- Closes the gearbox of a floor robot's side brush and carries its output shaft. It faces down, so the output gear rests on it.
- Datum: motor shaft at (0, 0), z from the motor's face toward the floor.
- Tray: rim at z = 14.5, wall 1.6; outline taut round circles (0, 0) R13.5, (15, 0) R15, (10.6, 20.5) R19.8, (-10.4, 25.4) R19.6.
- Its fixing bosses: (-1, -14.8), (30.2, 28.4), (-31.0, 21.8), for 2.2 mm screws.
- Gear pins: 2 mm, at (15, 0) and (10.6, 20.5), ending at z = 16.8. The gear on the second is 34.6 mm across, with teeth up to z = 13.7 and a hub up to z = 14.2; it too drops until its hub rests on the cover. Its web, at z = 11.2, may have a moulding stub 5 mm from the pin.
- Shaft: at (-10.4, 25.4), 6.85 mm at z = 14.2 tapering to 6.7 at 22.5; shoulder 8.2 at z = 14.2. Its other end runs in the tray at z = 1.
- Chassis floor from z = 20.5, with an 11.2 mm hole for the shaft. Brush hub from z = 22.5.
- Load: 24 N at the gear, 5 N at the brush tips (z = 33). Hair.
- 60,000 a year.

Cover and bearing can be one piece here, since the shaft turns slowly under little load. Glass-filled PA6 keeps the pins and the shaft in line, and moulding gives every bore in one shot.

The plate is 2 mm thick, with a rim, 0.6 mm high and 0.6 mm thick, that drops into the tray and places it. A rim 1 mm thick would catch the second gear: once that gear has dropped 0.3 mm onto the cover, its teeth reach z = 14.0, while the rim starts at z = 13.9 and would lie 0.2 mm inside their tips (radius 17.1 against 17.3). At 0.6 mm, the rim's inner radius there is 17.5, which clears the teeth by 0.2 mm. Blind bosses catch the ends of the pins and stop at z = 18.2, short of the chassis.

The shaft runs in a bush that reaches to z = 21.9, giving 7.4 mm of length. Its bore narrows with the shaft's taper, so the play stays at about 0.15 mm. The brush adds 5 N x 32 / 17 = 9 N; even with all of the gear's 24 N, the pressure is 33 / (7 x 7.4) = 0.6 MPa. The 10.6 mm bush fills most of the chassis hole, which leaves hair only a narrow ring.

A ring groove, 0.6 mm deep, runs over the second gear's stub. It does no harm but isn't needed: even with the gear dropped, its web stays 14.5 - 11.5 = 3 mm from the plate, so any shorter stub clears at any angle.

The part in CadQuery (millimetres):

```python
"""Side gear cover."""

import math
import cadquery as cq


def polar(radius, angle, centre=(0, 0)):
    return (centre[0] + radius * math.cos(math.radians(angle)), centre[1] + radius * math.sin(math.radians(angle)))


DRAFT = 0.6
WALL = 2
SMALL_CLEAR, SMALL_BOSS = 2.6, 4.8  # thread-forming pan head screw 2.2 x 6.5
# module, count
PINION, FIRST_WHEEL = (0.5, 12), (0.5, 48)
FIRST_PINION, SECOND_WHEEL = (0.7, 12), (0.7, 48)
SECOND_PINION, SIDE_WHEEL = (0.8, 12), (0.8, 42)
CASE_H, CASE_WALL = 14.5, 1.6
COVER_TOP = CASE_H + WALL
GEAR_PIN = 2
GEAR_PIN_L = 16
GEAR_PIN_SEAT = 0.8
GEAR_GATE_R = 5
GATE_RELIEF = 0.6
STAGE_1, STAGE_2, STAGE_SIDE = (a[0] * (a[1] + b[1]) / 2 for a, b in (
    (PINION, FIRST_WHEEL), (FIRST_PINION, SECOND_WHEEL), (SECOND_PINION, SIDE_WHEEL)))
SIDE_PINS = [(STAGE_1, 0), polar(STAGE_2, 102, (STAGE_1, 0))]
SIDE_OUT = polar(STAGE_SIDE, 167, SIDE_PINS[1])
SIDE_OUTLINE = [(0, 0, 13.5), (*SIDE_PINS[0], 15), (*SIDE_PINS[1], 19.8), (*SIDE_OUT, 19.6)]
SIDE_EARS = [(-1, -14.8), polar(21.1, 22, SIDE_PINS[1]), polar(20.9, 190, SIDE_OUT)]
SIDE_SHAFT = 7
SIDE_SQUARE_FROM = 22.5


def bearing_to(a, b):
    return math.degrees(math.atan2(b[1] - a[1], b[0] - a[0]))


def level(z):
    return cq.Workplane("XY", origin=(0, 0, z))


def discs(d, start, end, places, lean=0):
    return level(start).pushPoints(places).circle(d / 2).extrude(end - start, taper=lean)


def hull(z, circles):
    """The taut outline round circles (x, y, radius) that are given counter-clockwise."""
    pairs = list(zip(circles, circles[1:] + circles[:1]))
    normals = [bearing_to(a, b) - math.degrees(math.acos((a[2] - b[2]) / math.dist(a[:2], b[:2]))) for a, b in pairs]
    outline = level(z)
    for k, a in enumerate(circles):
        start = normals[k - 1]
        sweep = (normals[k] - start) % 360
        begin = polar(a[2], start, a)
        outline = outline.lineTo(*begin) if k else outline.moveTo(*begin)
        outline = outline.threePointArc(polar(a[2], start + sweep / 2, a), polar(a[2], start + sweep, a))
    return outline.close()


def case_outline(z, inset=0):
    return hull(z, [(x, y, r - inset) for x, y, r in SIDE_OUTLINE])


# A plate with a spigot that enters the tray
cover = case_outline(CASE_H).extrude(WALL, taper=1)
cover = cover.union(discs(SMALL_BOSS + 0.4, CASE_H, COVER_TOP, SIDE_EARS, 1))

# A ring groove clears the gate on the web of the gear behind the first
groove = discs(2 * GEAR_GATE_R + 3.4, CASE_H, CASE_H + GATE_RELIEF, [SIDE_PINS[1]], 30).cut(
    discs(2 * GEAR_GATE_R - 3.4, CASE_H, CASE_H + GATE_RELIEF, [SIDE_PINS[1]], -30)
)
cover = cover.cut(groove)

spigot = case_outline(CASE_H, CASE_WALL + 0.1).extrude(-0.6, taper=1).cut(
    case_outline(CASE_H, CASE_WALL + 0.7).extrude(-0.6, taper=-1)
)  # thin, to clear that gear's teeth
cover = cover.union(spigot)

cover = cover.union(discs(4.6, COVER_TOP, COVER_TOP + 1.7, SIDE_PINS, 5))
cover = cover.cut(discs(GEAR_PIN + 0.05, CASE_H, GEAR_PIN_SEAT + GEAR_PIN_L + 0.2, SIDE_PINS))
cover = cover.cut(discs(SMALL_CLEAR, CASE_H, COVER_TOP, SIDE_EARS))

cover = cover.union(discs(SIDE_SHAFT + 3.6, COVER_TOP, SIDE_SQUARE_FROM - GATE_RELIEF, [SIDE_OUT], DRAFT))
cover = cover.cut(discs(SIDE_SHAFT, CASE_H, SIDE_SQUARE_FROM, [SIDE_OUT], DRAFT))

result = cover
```
